We need the blade for a two-blade folding propeller, turning counter-clockwise seen from above. A pair must lift 73 N at 2,800 rpm and 137 N at 3,840.

Each blade swings on an upright bush, 10 mm across, 25 from the rotor's axis. Between its washers there's 9 mm of height for the blade. The hub's centre block has a flat face 15.2 from the bush's centre, and the blade must fold 90 degrees to either side past it. The next rotor's axis is 815 away with the same propeller, and we want at least 50 between tips. A knob on the arm, 359 to 407 from the rotor's axis, stands up to 7.4 below the blade's middle height at the bush. It flies outdoors in spray. 1,800 a year.

Tip clearance allows a radius of 382; I take 381, so the tip is 356 from the bush. The pitch is 267, eased off toward the root, and the chord is widest at 59, about 155 from the rotor's axis.

A twisted, tapering shape at this number is moulded. Glass-filled nylon gives stiffness in one shot. The blade weighs about 87 g with its centre 169 from the axis, so at 3,840 rpm it pulls 2.4 kN. The eye has about 139 mm² beside the bush: 17 MPa.

The root is 30 wide and 6 thick, with a collar on each face that brings the eye to 9. Its 15 mm radius turns past the hub block with 0.2 to spare. A flat at the heel takes the gate.

The blade rises 14 to its tip, the 2.3 degree cone that thrust and spin would give it anyway. That also carries it about 17 over the knob. Flutter has to be checked in a spin test.

The part in CadQuery (millimetres):

```python
"""Blade CCW. The origin is the bush's centre at the blade's middle height; the blade points to +X, and the rotor's axis is at x = -25."""

import math
import cadquery as cq

PROP_R, BLADE_X = 381, 25
PROP_PITCH, CAMBER = 267, 0.055  # camber as a share of the chord
ROOT_W, ROOT_T, ROOT_LEN, EYE_D, EYE_T = 30, 6, 22, 17, 9
BUSH_D = 10
BLADE_ROWS = ((32, 15, -16, 0.2, 6.2, 0), (48, 16, -21, 0.5, 6.5, -0.5), (70, 18, -29, 0.7, 6.6, -0.5), (95, 20, -37, 0.9, 6.4, 0.5),
              (130, 21, -38, 1, 6.1, 2), (175, 20, -34, 1, 5.6, 4), (225, 18, -30, 1, 4.8, 6.5), (275, 15, -26, 1, 3.7, 9.5),
              (315, 13, -22, 1, 2.6, 11.5), (342, 11, -19, 1, 1.9, 13), (PROP_R - BLADE_X, 7, -15, 1, 1.5, 14))
BLADE_EDGE, BLADE_HEEL = 0.9, 0.5 - ROOT_W / 2


def blade_points(row, hand):
    """A section's upper face, lower face and middle line, each from the leading to the trailing edge. hand: 1 turns counter-clockwise."""
    x, lead, trail, share, thick, rise = row
    slope = share * PROP_PITCH / (2 * math.pi * (x + BLADE_X))
    upper, lower, middle = [], [], []
    for t in (0, 0.06, 0.18, 0.35, 0.55, 0.78, 1):
        y = lead + (trail - lead) * t
        z = rise + y * slope + share * 4 * CAMBER * (lead - trail) * t * (1 - t)
        half = BLADE_EDGE / 2 + (thick - BLADE_EDGE) / 2 * 2.6 * math.sqrt(t) * (1 - t)
        inset = 0.3 * ((t == 1) - (t == 0))
        upper.append(cq.Vector(x, hand * (y + inset), z + half))
        lower.append(cq.Vector(x, hand * (y + inset), z - half))
        middle.append(cq.Vector(x, hand * y, z))
    return upper, lower, middle


def root_points(x, hand):
    shares = (0, 0.06, 0.18, 0.35, 0.55, 0.78, 1)
    return [[cq.Vector(x, hand * (ROOT_W / 2 - inset) * (1 - 2 * t), z) for t in shares] for z, inset in ((ROOT_T / 2, 0.3), (-ROOT_T / 2, 0.3), (0, 0))]


def chordwise(points, parameters=(0, 0.1, 0.23, 0.39, 0.57, 0.78, 1)):
    return cq.Edge.makeSpline(points, parameters=parameters)


def blade_section(upper, lower, middle):
    return cq.Wire.assembleEdges([
        chordwise(upper), cq.Edge.makeLine(upper[-1], middle[-1]), cq.Edge.makeLine(middle[-1], lower[-1]),
        chordwise(lower[::-1], (0, 0.22, 0.43, 0.61, 0.77, 0.9, 1)),
        cq.Edge.makeLine(lower[0], middle[0]), cq.Edge.makeLine(middle[0], upper[0])])


def blade_stations(hand):
    return [root_points(ROOT_LEN, hand)] + [blade_points(row, hand) for row in BLADE_ROWS]


r, half = ROOT_W / 2, ROOT_T / 2
round_end = (
    cq.Workplane("YZ")
    .polyline([(0, -half), (r - 0.3, -half), (r, 0), (r - 0.3, half), (0, half)]).close()
    .revolve(180, (0, 0, 0), (0, 1, 0))
)
root = (
    cq.Workplane("YZ")
    .polyline([(0.3 - r, -half), (r - 0.3, -half), (r, 0), (r - 0.3, half), (0.3 - r, half), (-r, 0)]).close()
    .extrude(ROOT_LEN)
)
blade = cq.Solid.makeLoft([blade_section(*station) for station in blade_stations(1)])

# a collar on each face stiffens the eye
collar = cq.Workplane(obj=cq.Solid.makeCone(EYE_D / 2, EYE_D / 2 - 0.2, EYE_T / 2 - half, pnt=cq.Vector(0, 0, half)))
bore = cq.Workplane("XY").circle((BUSH_D + 0.2) / 2).extrude(EYE_T / 2, both=True)
heel = cq.Workplane("XY").box(ROOT_W, 2 * ROOT_W, ROOT_W).translate((BLADE_HEEL - ROOT_W / 2, 0, 0))

result = (
    round_end.union(root)
    .union(cq.Workplane(obj=blade))
    .union(collar)
    .union(collar.mirror("XY"))
    .cut(bore)
    .cut(heel)  # a flat for the gate
)
```
